- Turns one axis of a water cannon and holds it when the motor stops.
- Worm: hardened steel, single start, right-handed, module 2, 26 mm pitch diameter, lead angle 4.4°. Its axis crosses at right angles, 59.1 mm from the wheel's.
- Ratio 46:1.
- Datum: the wheel's middle plane, which contains the worm's axis.
- Shaft: 74.98 mm in diameter. Its key is 4 mm wide and 32 mm long, centred on the datum, with its top 39.5 mm from the axis.
- The inner rings of two bearings stand 19 mm either side of the datum, and the wheel must keep them apart.
- The housing's bore is 99 mm.
- Torque: 75 N·m rated, 120 peak. The swivel is packed with grease.
- Quantity: 200 a year.

A hardened worm slides along the teeth all the time, so the wheel is phosphor bronze. The blank is turned, and 46 teeth are hobbed into it.

The teeth are throated: they wrap round the worm and touch it along a line. The rim is 12 mm wide and 97.3 mm across, which leaves about 0.9 mm to the housing. At 120 N·m the tooth force is 120 / 0.046 = 2,600 N. I estimate that the teeth are good for 100 N·m in wear and 170 in strength, still to be tested.

The hub is 38 mm long, so it is also the spacer between the two bearings. It is 84 mm outside with a 75.04 mm bore. The keyway leaves 2.4 mm of bronze above it. At peak the key presses with 3,200 N on about 2 × 28 mm, or 57 MPa.

CAD program (build123d, mm):

```python
"""Worm wheel. It turns about Z, and its middle plane, the datum, lies at z = 41."""

from math import acos, asin, atan2, cos, degrees, pi, radians, sin, sqrt, tan
from build123d import *

LEFT, RIGHT = SIDES = (-1, 1)


def both(half):
    return -half, half


def polar(radius, angle):
    return radius * cos(radians(angle)), radius * sin(radians(angle))


SWIVEL_H = 82
SPIGOT_D = 75
RACE_W = 16
RACE_Z = (6, 60)
MODULE = 2
WHEEL_TEETH = 46
WORM_D = 26
WORM_Z = 41
LEAD_ANGLE = degrees(asin(MODULE / WORM_D))
GEAR_D = MODULE * WHEEL_TEETH / cos(radians(LEAD_ANGLE))
WORM_Y = (GEAR_D + WORM_D) / 2
GEAR_W, GEAR_RIM, HOB_R, BACKLASH = 12, GEAR_D + 2.5 * MODULE, 16, 0.1  # good for 100 N m in wear and 170 in strength
CUT = Mode.SUBTRACT


def outline(corners, plane=Plane.XY, ease=fillet):
    """Sketch through corners (x, y) or (x, y, radius)."""
    if sum(a[0] * b[1] - a[1] * b[0] for a, b in zip(corners, corners[1:] + corners[:1])) < 0:
        corners = corners[::-1]
    with BuildSketch(plane) as sketch:
        Polygon(*[c[:2] for c in corners], align=None)
        for corner in corners:
            if corner[2:]:
                ease(sketch.vertices().sort_by_distance((*corner[:2], 0))[0], corner[2])
    return sketch.sketch


def half_section(*corners):
    """Sketch to revolve about Z, through (diameter, z) or (diameter, z, chamfer)."""
    return outline([(d / 2, *rest) for d, *rest in corners], Plane.XZ, chamfer)


def ring_section(inside, outside, z0, z1):
    return half_section((inside, z0), (outside, z0), (outside, z1), (inside, z1))


def block(xs, ys, zs, mode=Mode.ADD):
    with Locations((sum(xs) / 2, sum(ys) / 2, sum(zs) / 2)):
        Box(abs(xs[1] - xs[0]), abs(ys[1] - ys[0]), abs(zs[1] - zs[0]), mode=mode)


def throat(z):
    """The teeth wrap the worm: this far from the middle plane the hob cuts so much less deep."""
    return HOB_R - sqrt(HOB_R ** 2 - z ** 2)


def tooth_gap(z):
    """Involute gap beside the tooth on +X, this far from the middle plane."""
    pressure = atan2(tan(radians(20)), cos(radians(LEAD_ANGLE)))
    pitch, base = GEAR_D / 2, GEAR_D / 2 * cos(pressure)
    root, top = pitch - 1.25 * MODULE + throat(z), GEAR_RIM / 2 + 0.2
    radii = [root, (root + top) / 2, top]
    tooth = pi / 2 / WHEEL_TEETH + (2 * throat(z) * tan(pressure) - BACKLASH) / GEAR_D + tan(pressure) - pressure
    halves = [degrees(pi / WHEEL_TEETH - tooth + tan(acos(base / r)) - acos(base / r)) for r in radii]
    middle = 180 / WHEEL_TEETH + degrees(z * tan(radians(LEAD_ANGLE)) / pitch)
    with BuildSketch(Plane.XY.offset(WORM_Z + z)) as sketch:
        with BuildLine():
            rise, fall = ([polar(r, middle + s * h) for r, h in zip(radii, halves)] for s in SIDES)
            ThreePointArc(*rise)
            Line(rise[2], fall[2])
            ThreePointArc(*fall[::-1])
            Line(fall[0], rise[0])
        make_face()
    return sketch.sketch


GEAR_HUB = [(SPIGOT_D + 0.04, RACE_Z[0] + RACE_W, 0.5), (84, RACE_Z[0] + RACE_W, 0.5), (84, RACE_Z[1], 0.5), (SPIGOT_D + 0.04, RACE_Z[1], 0.5)]
GEAR_KEYWAY, THROAT_R = SPIGOT_D / 2 + 2.1, WORM_D / 2 - MODULE

with BuildPart() as gap:
    loft([tooth_gap(k * (GEAR_W / 2 + 0.1)) for k in (-1, 0, 1)])
with BuildPart() as wheel:
    revolve(half_section(*GEAR_HUB))
    revolve(ring_section(GEAR_HUB[1][0], GEAR_RIM, WORM_Z - GEAR_W / 2, WORM_Z + GEAR_W / 2))
    with Locations((0, 0, WORM_Z)):
        Torus(WORM_Y, THROAT_R, mode=CUT)
    with PolarLocations(0, WHEEL_TEETH):
        add(gap.part, mode=CUT)
    block((0, GEAR_KEYWAY), both(2), (0, SWIVEL_H), CUT)

result = wheel.part
```
